An air bellows on the back of each digit of a training glove starts at an inlet fitting. This part carries that fitting on the cloth.

Datum: the cloth's face (z = 0), under the middle of the cap that closes over the fitting; y runs to the fingertip.

- The fitting's axis is at z = 10.5. It has a groove 6.5 mm in diameter and 1.6 mm wide, centred at y = -2.
- In front, the bellows' end is stretched over it to 12.2 mm, and must be squeezed to 11.7 mm.
- A cap, 16 × 16 mm, closes over the top. Its legs end at z = 1.4, with inner faces at x = ±6.3. Their hooks reach in to x = ±5.7, with tops at z = 3.8.
- Two cloths meet under the part, which must hold both. On the thumb, index and little finger they meet within 1 mm of y = 0. On the middle and ring fingers the joint slants, from y = 0 at x = 8 to y = 3.1 and y = 5.0 at x = -8.
- In a pressure fault, the fitting is pushed rearward with up to 21 N.
- Free width is 22 mm; the next part starts at y = 14.5.
- Need: 150,000 a year.

The push acts 10.5 mm above the cloth, so it tries to tip the seat. Two rows of stitches, 9 mm apart, take it: 21 × 10.5 / 9 = 25 N of lift on a row. On the thumb, index and little finger, one row lies on each side of the cloth joint, so the seat also bridges it. On the middle and ring fingers it does not do so properly: at x = -8 the joint runs through the front row, whose holes are at y = 3.2 and 5.8, and on the ring finger the stitch there has only 0.8 mm of the front cloth to hold. A front row moved past that joint, with the same 3.2 mm from joint to hole as at y = 0, would make the pad 5 mm longer, and leave only 1 mm of the 6 mm of cloth that bends in front of it. So the seat keeps its rows, and the designer of the two cloths is asked to recut both before seats are sewn on these two fingers. They must meet at y = 0 across the pad's full 20 mm, and the joint may step only between the pads. At x = -8 this moves the joint rearward by 3.1 mm on the middle finger and 5.0 mm on the ring finger; one row then lies on each side of it there too. The thread passes through eight moulded 1.2 mm holes and lies in 0.4 mm recesses, clear of the cap's legs if it is no thicker than that; the glove's 0.6 mm seam thread would stand 0.2 mm proud.

The part is moulded in polypropylene. Its pad is 20 × 17 mm and 1.4 mm thick, which puts its face right under the legs. A 14 mm saddle cradles the bellows' end at 11.7 mm diameter, and a 0.6 mm lug along each side catches the cap's hooks. The lugs' undersides need slides in the mould.

A 1.3 mm fork stands in the fitting's groove and takes the push. It grows out of the saddle, which supports it at its foot and sides. A hollow underneath keeps the saddle's side walls at 1.3 mm.

The part in OpenSCAD (millimetres):

```openscad
// Base seat.

$fn = 96;
eps = 0.01;

BLOCK_LONG = 16;

// the stiff pad; only the cloth between one pad and the next bends and stretches
PAD_WIDE = 20;
PAD_THICK = 1.4;
PAD_MARGIN = 0.5;
PAD_R = 1.5;

// a seat is sewn on like a button, through moulded holes on each side
TACK_AT = 8;
TACK_D = 1.2;
TACK_PITCH = 2.6;
TACK_RECESS = 0.4;

// snap lugs inside the cap
SADDLE_WIDE = 12.4;
SADDLE_HIGH = 7.2;
SADDLE_WALL = 1.3;
LUG_AT = 4;
LUG = 0.5;

PLAY = 0.1;
DRAFT = 1;
AIR_Z = 10.5;  // the bellows' axis over the cloth
BLOCK_BORE = 11.7;

// the fork that holds the fitting
FORK_AT = 2;
FORK_THICK = 1.3;
FORK_HALF = 5;
STEM_D = 6.5;

// the length of the saddle, and where the seat is tacked
long = BLOCK_LONG - 2;
tacks = [-4.5, 4.5];


// A block on z = 0 whose sides lean inwards by draft degrees
module drafted(wide, long, high, draft) {
    inset = 2 * high * tan(draft);
    linear_extrude(high, scale = [1 - inset / wide, 1 - inset / long])
        square([wide, long], center = true);
}

// Cradles the bellows' end, and has a lug along each side
module saddle() {
    side = SADDLE_WIDE / 2;
    waist = side - LUG - PLAY;
    half = [[waist, 0], [waist, LUG_AT], [side, LUG_AT], [side, LUG_AT + 1], [waist, SADDLE_HIGH]];
    intersection() {
        rotate([90, 0, 0])
            linear_extrude(2 * long, center = true)
                difference() {
                    polygon(concat(half, [for (i = [len(half) - 1 : -1 : 0]) [-half[i][0], half[i][1]]]));
                    translate([0, AIR_Z]) circle(d = BLOCK_BORE);
                }
        drafted(PAD_WIDE, long, AIR_Z, DRAFT);
    }
}

// The hollow under a seat's saddle, and the holes that it is sewn through.
module seat_hollows() {
    translate([0, 0, -eps])
        drafted(SADDLE_WIDE - 2 * (LUG + PLAY + SADDLE_WALL), long - 2 * SADDLE_WALL,
                AIR_Z - BLOCK_BORE / 2 - SADDLE_WALL + eps, DRAFT);
    for (y = tacks, dx = [-1, 1], dy = [-1, 1])
        translate([dx * TACK_AT, y + dy * TACK_PITCH / 2, -eps])
            cylinder(d = TACK_D, h = PAD_THICK - TACK_RECESS + 2 * eps);
}

module pad() {
    difference() {
        linear_extrude(PAD_THICK)
            offset(r = PAD_R) offset(delta = -PAD_R)
                square([PAD_WIDE, BLOCK_LONG + 2 * PAD_MARGIN], center = true);
        for (x = [-1, 1] * PAD_WIDE / 2, y = tacks)
            translate([x, y, PAD_THICK - TACK_RECESS])
                linear_extrude(TACK_RECESS + eps)
                    square([PAD_WIDE - 2 * (TACK_AT - TACK_D), TACK_PITCH + 2 * TACK_D], center = true);
    }
}

// A pad that is sewn on the cloth, with a hollow saddle; the thread lies in a recess under the cap's leg.
module seat() {
    difference() {
        union() {
            pad();
            saddle();
        }
        seat_hollows();
    }
}

// Stands across a saddle, in the groove of the fitting
module fork(y) {
    translate([0, y, 0])
        difference() {
            translate([0, 0, LUG_AT])
                drafted(2 * FORK_HALF, FORK_THICK, AIR_Z - LUG_AT, DRAFT / 2);
            translate([0, 0, AIR_Z])
                rotate([90, 0, 0])
                    cylinder(r = STEM_D / 2 + PLAY, h = 2 * FORK_THICK, center = true);
        }
}


union() {
    seat();
    fork(-FORK_AT);
}
```
